The terminals, magnet and arc barrier of a plug-in relay stand on this part, which keeps 250 V contacts from a 24 V coil; 500,000 are needed a year. In mm from the centre of its underside, x forward, 0.5 x 2.2 blades pass at x 9.6, 5.5 and -0.8 in columns y ±2.2 and ±6.6, and at (-7.15, ±6.6), with 2.6 wide tags above z 4.2; there also rest the yoke's 6.4 wide foot, ending at x -3.1 with an M2.5 screw (head 5 x 2.1) at x -6.2, and, 0.9 lower behind x -10.5, its 2.6 wide legs at y ±6.5. An arc barrier slides in from the front with 0.8 thick partitions at y 0 and ±4.4 and 1.2 pegs at (11.5, ±6.6), and a cover, 25.7 x 18.7 inside, pulls with 40 N on 4 wide, 0.29 high barbs at mid-front and mid-sides.

Fourteen blades, a magnet and a barrier need one insulating seat. I mould it in PBT-GF30 V0, which takes up little water, so the blade grid keeps its size.

The plate is 4.2 mm thick. A 2.2 mm counterbore hides the screw's head and leaves 2.0 mm under it. The yoke's legs bear on the front ends of two seats, so the yoke can't turn about its single screw.

A fence 3.7 mm high runs round three sides of the foot, and 0.8 mm ribs stand in the 1.8 mm gaps between the common tags. Both make the path over the surface longer. Grooves 1 mm deep let the barrier's partitions reach below the deck. The slots for its pegs are open at the front, because it slides in from there.

The barbs catch in rebates and overlap the edge by 0.24 mm. At 40 N that is 40 / (3 x 4 x 0.24) = 14 MPa. The gate sits in a field sunk 0.3 mm, so its stub stays off the plug face.

The part in build123d (millimetres):

```python
"""Base. Origin on the plug face."""

from build123d import *

DRAFT = 0.5
BLADE_W = 2.2
BLADE_T = 0.5
BLADE_L = 6.4
POLE_PITCH = 4.4
POLES = [POLE_PITCH * k for k in (-1.5, -0.5, 0.5, 1.5)]
BETWEEN_POLES = [-POLE_PITCH, 0, POLE_PITCH]
COIL_X = -7.15
COMMON_X = COIL_X + 6.35
NO_X = COMMON_X + 6.3
NC_X = NO_X + 4.1
BASE_L, BASE_W, BASE_T, BASE_RELIEF, REBATE = 25.6, 18.6, 4.2, 0.3, 0.6
SCREW_X = -6.2
SCREW_D = 2.5
SCREW_HEAD = 5
SCREW_Z = 8.6
RIB_T, RIB_H, GROOVE = 0.8, 3.7, 1  # ribs and grooves lengthen the creepage between poles, and to the iron
MAGNET_X = -10.5
YOKE_W = 15.6
LEG_W = 2.6
LEG_DEPTH = 0.9
FOOT_W = 6.4
FOOT_L = 7.4
BARRIER_X = 11
BARRIER_T = 1
PARTITION_L = 6.4
PEG_D = 1.2
PEG_Y = 6.6
PEG_HEAD_D = 2.2
LENGTH = 27.7
WIDTH = 20.7
WALL = 1
CATCH = 0.29
CATCH_L = 4


def mirrored(half):
    """The corners (u, v, radius) of an outline that is symmetric about u = 0."""
    return half + [(-u, v, r) for u, v, r in reversed(half)]


def outline(corners):
    """A face from its corners (u, v, radius)."""
    with BuildSketch() as face:
        Polygon(*[(u, v) for u, v, _ in corners], align=None)
        for u, v, radius in corners:
            if radius:
                fillet(face.vertices().sort_by_distance((u, v, 0))[0], radius)
    return face.sketch


CONTACT_PLACES = [Pos(x, y) for x in (NO_X, NC_X) for y in POLES]
COMMON_PLACES = [Pos(COMMON_X, y) for y in POLES]
COIL_PLACES = [Pos(COIL_X, y) for y in (POLES[0], POLES[-1])]
CATCH_PLACES = [Location((0, WIDTH / 2 - WALL, 0), (0, 0, 90)), Location((0, WALL - WIDTH / 2, 0), (0, 0, -90)), Pos(LENGTH / 2 - WALL, 0)]
PEG_X = BARRIER_X + BARRIER_T / 2

fence_x, fence_y = MAGNET_X + FOOT_L + 0.15, FOOT_W / 2 + 0.15
with BuildPart() as base:
    with BuildSketch():
        RectangleRounded(BASE_L, BASE_W, 0.4)
    extrude(amount=BASE_T, taper=DRAFT)
    with BuildSketch():  # shallow field between the contact rows and the pads of the coil blades
        add(outline([(u, v, r) for v, u, r in mirrored([(4, -BASE_L / 2, 0), (4, -4, 0.3), (BASE_W / 2, -4, 0), (BASE_W / 2, 4.4, 0)])]))
    extrude(amount=BASE_RELIEF, mode=Mode.SUBTRACT)
    with BuildSketch(Plane.XY.offset(BASE_T)):  # fence round the yoke's foot, and ribs between the common terminals
        with Locations((fence_x + RIB_T, 0)):
            Rectangle(7, 2 * POLE_PITCH + RIB_T, align=(Align.MAX, Align.CENTER))
        with Locations((fence_x, 0)):
            Rectangle(7, 2 * fence_y, align=(Align.MAX, Align.CENTER), mode=Mode.SUBTRACT)
        with Locations(*[(fence_x + RIB_T, y) for y in BETWEEN_POLES]):
            Rectangle(4, RIB_T, align=(Align.MIN, Align.CENTER))
    extrude(amount=RIB_H, taper=DRAFT)
    with Locations(*[(BARRIER_X - PARTITION_L - 0.2, y, BASE_T) for y in BETWEEN_POLES]):  # grooves for the barrier's partitions
        Box(BASE_L, RIB_T + 0.1, GROOVE, align=(Align.MIN, Align.CENTER, Align.MAX), mode=Mode.SUBTRACT)
    with Locations(*[(MAGNET_X, side * (YOKE_W - LEG_W) / 2, BASE_T) for side in (-1, 1)]):  # seats; the yoke's legs bear on their ends
        Box(3, LEG_W + 0.1, LEG_DEPTH, align=(Align.MAX, Align.CENTER, Align.MAX), mode=Mode.SUBTRACT)
    with BuildSketch():  # slots for the terminals, and open ones for the barrier's pegs
        with Locations(*CONTACT_PLACES, *COMMON_PLACES, *COIL_PLACES):
            Rectangle(BLADE_T, BLADE_W)
        with Locations((PEG_X + 1, -PEG_Y), (PEG_X + 1, PEG_Y)):
            SlotCenterToCenter(2, PEG_D + 0.1)
    extrude(amount=BASE_T, mode=Mode.SUBTRACT)
    with BuildSketch():  # rebates for the pegs' heads and the cover's catches
        with Locations((PEG_X, -PEG_Y), (PEG_X, PEG_Y)):
            with Locations((-PEG_HEAD_D / 2 - 0.05, 0)):
                Rectangle(4, PEG_HEAD_D + 0.4, align=(Align.MIN, Align.CENTER))
        with Locations(*CATCH_PLACES):
            Rectangle(2 * CATCH + 0.4, CATCH_L + 0.4)
    extrude(amount=REBATE, mode=Mode.SUBTRACT)
    with Locations(Location((SCREW_X, 0, 0), (180, 0, 0))):
        CounterBoreHole(SCREW_D / 2 + 0.1, SCREW_HEAD / 2 + 0.25, SCREW_Z - BLADE_L)

result = base.part
```
